One of two supports that hold a robot's shoulder gearbox on its turntable, this one also fixes its place there. From the shoulder axis, x forward and y up, the gearbox's flat side has M16 threads at (117, −117) and (−178, ±84), and Ø12 pins at (−130, −124) and (−160, 56), the second a diamond pin, relieved toward the first. The turntable's top is at y = −222, from x = −353 to 5, and reaches 103 mm out from that side, with its corners cut by 55. In a row 60 mm out it has M16 threads at x = −291, −191 and −91, and Ø12 pins at −241 and −141, the second again a diamond pin. A ring of Ø284 stands on the gearbox round the axis; from 40 mm out, an arm end of Ø292 turns there. The support takes half of a 3,840 N m peak. Sixty a year, painted, indoors.

The load comes in on an upright face and leaves through a level one, so the piece is an angle: a 30 mm plate against the gearbox and a 34 mm foot on the turntable. At 60 a year a sand casting in A356 gives this shape with little milling. The faces, the seats and the holes are machined.

The plate is cut out to a radius of 149 mm round the axis, 7 mm clear of the ring, and at 30 mm thick it ends 10 mm short of the turning arm end. Behind it the plate rises to the upper rear screw, and a triangular window takes out metal between the screws.

All heads are sunk, with 14 mm of metal under them. If the shoulder tips forward about the foot's front edge, the rear screw takes about 1,920 × 0.291 / (0.291² + 0.191² + 0.091²) = 4.3 kN, little for an M16. Reamed holes of 12.02 slide over the pins in both neighbours.

The model, in CadQuery:

```python
"""Near gusset."""

import math
import cadquery as cq

SHOULDER_X, SHOULDER_Z = 155, 800
TABLE_Z, TABLE_T = 540, 38
TABLE_FRONT, TABLE_REAR, TABLE_HALF, TABLE_CORNER = 160, -198, 185, 55
GUSSET_T, GUSSET_FOOT, GUSSET_ROUND = 30, 34, 3
FOOT_SCREWS_X, FOOT_DOWELS_X, FOOT_ROW_Y = (-136, -36, 64), (-86, 14), 142
DRAFT = 1.5
DOWEL_SLIP = 0.02
CLEARANCE, COUNTERBORE = 17.5, 25  # M16

# the large gearbox
HALF, TOP = 146, 82  # housing: half width, half thickness
MOUNT = (-117, -117), (-84, 178), (84, 178)  # the screws that the gusset takes
DOWEL_D, DOWEL_LENGTH, DOWELS = 12, 24, ((-124, 130), (56, 160))


def lean_in(height):
    return height * math.tan(math.radians(DRAFT))


def outline(points):
    """A polygon; a third number rounds that corner."""
    corners = [p[:2] for p in points]
    sketch = cq.Sketch().polygon(corners + corners[:1])
    for p in points:
        if len(p) > 2:
            corner = cq.selectors.NearestToPointSelector((p[0], p[1], 0))
            sketch = sketch.reset().vertices(corner).fillet(p[2])
    return sketch.reset()


def blend(*levels):
    """Straight walls through (z, sketch) levels."""
    sketches = [sketch.moved(cq.Location(cq.Vector(0, 0, z))) for z, sketch in levels]
    return cq.Workplane("XY").placeSketch(*sketches).loft(ruled=True)


GUSSET_Z = TABLE_Z + TABLE_T - SHOULDER_Z

# x forward and y up from the shoulder axis, z outward from the gearbox's side
sole, deck, reach, rear = GUSSET_Z, GUSSET_Z + GUSSET_FOOT, TABLE_HALF - TOP, TABLE_REAR - SHOULDER_X
clear, toe = HALF + 3, TABLE_FRONT - SHOULDER_X


def side(inset):
    return outline([
        (rear + inset, sole), (toe - 5 - inset, sole), (toe + 14, -203 + inset, 12),
        (60 - inset, -202 + inset, 8), (HALF - inset, -116, 6), (HALF - inset, -69 - inset),
        (60, -69 - inset), (-100, 108 - inset), (-196 + inset, 108 - inset, 16),
        (-262 + inset, -48, 330), (rear + inset, -136 - inset, 14),
    ]).circle(clear + inset, mode="s")


def window(grow):
    return outline([
        (-292 - 2 * grow, -146 - grow, 9), (-200 + grow, -146 - grow, 9), (-200 + grow, -32 + 2 * grow, 9)])


plate = (
    blend((0, side(0)), (GUSSET_T, side(lean_in(GUSSET_T))))
    .cut(blend(*[(z, window(lean_in(z))) for z in (-5, GUSSET_T + 1)]))
)
plate = (
    plate.faces(">Z").edges()
    .filter(lambda e: e.Center().x < -100 and e.Center().y > deck)
    .fillet(GUSSET_ROUND)
)

section = outline([
    (sole, GUSSET_T - 1), (sole, reach), (deck, reach),
    (deck + lean_in(reach - GUSSET_T), GUSSET_T + 0.3, 19), (deck + 28, GUSSET_T - 1)])
corner = reach - TABLE_CORNER
plan = (
    cq.Workplane("XZ")
    .polyline([
        (rear + 1, 0), (toe - 11, 0), (toe - 13, corner + 13), (toe - TABLE_CORNER - 10, reach + 10),
        (rear + TABLE_CORNER + 10, reach + 10), (rear + 2.5, corner + 2.5)])
    .close()
    .extrude(-sole + 10)
)
shoe = (
    cq.Workplane("YZ", origin=(rear - 10, 0, 0))
    .placeSketch(section)
    .extrude(toe - rear + 60)
    .intersect(plan)
    .cut(cq.Workplane("XY").circle(clear + 1).extrude(reach))
)

body = plate.union(shoe)

# gearbox screws and dowels
body = (
    body.copyWorkplane(cq.Workplane("XY", origin=(0, 0, GUSSET_T)))
    .pushPoints([(-y, x) for x, y in MOUNT])
    .cboreHole(CLEARANCE, COUNTERBORE, 16)
)
body = (
    body.copyWorkplane(cq.Workplane("XY"))
    .pushPoints([(-y, x) for x, y in DOWELS])
    .circle((DOWEL_D + DOWEL_SLIP) / 2)
    .cutBlind(DOWEL_LENGTH / 2 + 2)
)

# foot screws and dowels, from above the drafted face
foot = cq.Plane(origin=(0, deck + 3, FOOT_ROW_Y - TOP), xDir=(1, 0, 0), normal=(0, 1, 0))
foot_screws = [(x - SHOULDER_X, 0) for x in FOOT_SCREWS_X]
foot_dowels = [(x - SHOULDER_X, 0) for x in FOOT_DOWELS_X]
result = (
    body.copyWorkplane(cq.Workplane(foot))
    .pushPoints(foot_screws)
    .cskHole(COUNTERBORE, COUNTERBORE + 2 * 3, 90, depth=23)
    .pushPoints(foot_screws)
    .hole(CLEARANCE)
    .pushPoints(foot_dowels)
    .cskHole(12 + DOWEL_SLIP, 12 + DOWEL_SLIP + 2 * 4, 90)
)
```
